- Task: pass the pull of one screw to a pinion, so that it stays tight against the shoulder of its motor shaft.
- Datum: the ledge inside the pinion, on the shaft's axis.
- Ledge: a flat ring from 36.6 mm outward, inside a 44 mm bore. The pinion's keyway, 10 mm wide, breaks it on one side, out to 20.8 mm from the axis.
- The shaft's end lies 2 mm behind the ledge and must not be touched.
- Screw: M8 x 25, class 12.9, head 13 mm across, pulling with 29 kN. At least 12 mm of it must enter the shaft.
- In grease, turning at up to 1,345 rpm.
- One per robot, 120 a year.

The washer spans an open bore, so it works as a plate in bending and not as a common washer. The head presses at a mean radius of about 5.5 mm, and the ledge carries at about 19.7 mm.

Across a diameter the moment is 29,000 / π x 14.2 = 131 N m. At 8 mm thick, with a 9 mm hole in a 42 mm disc, the plastic section is 33 x 8² / 4 = 528 mm³. The stress is about 250 MPa, against 355 MPa for S355. A 6 mm disc would reach about 440 MPa and dish. The keyway's gap in the ledge adds about a tenth to either stress, which the 8 mm disc still bears.

The thickness also leaves 25 − 8 − 2 = 15 mm of screw in the shaft.

A diameter of 42 mm gives 1 mm of play all round in the bore and covers most of the ledge. It is a flat disc with one hole, so it is cut from plate by laser, tumbled and blackened.

The part in CadQuery (millimetres):

```python
"""Pinion washer."""

import cadquery as cq

CLEARANCE = {3: 3.4, 4: 4.5, 5: 5.5, 6: 6.6, 8: 9, 10: 11, 12: 13.5, 16: 17.5}
END_TAP = 8
PINION_ROOM = 44
T = 8

result = (
    cq.Workplane("XY")
    .circle((PINION_ROOM - 2) / 2)
    .circle(CLEARANCE[END_TAP] / 2)
    .extrude(T)
)
```
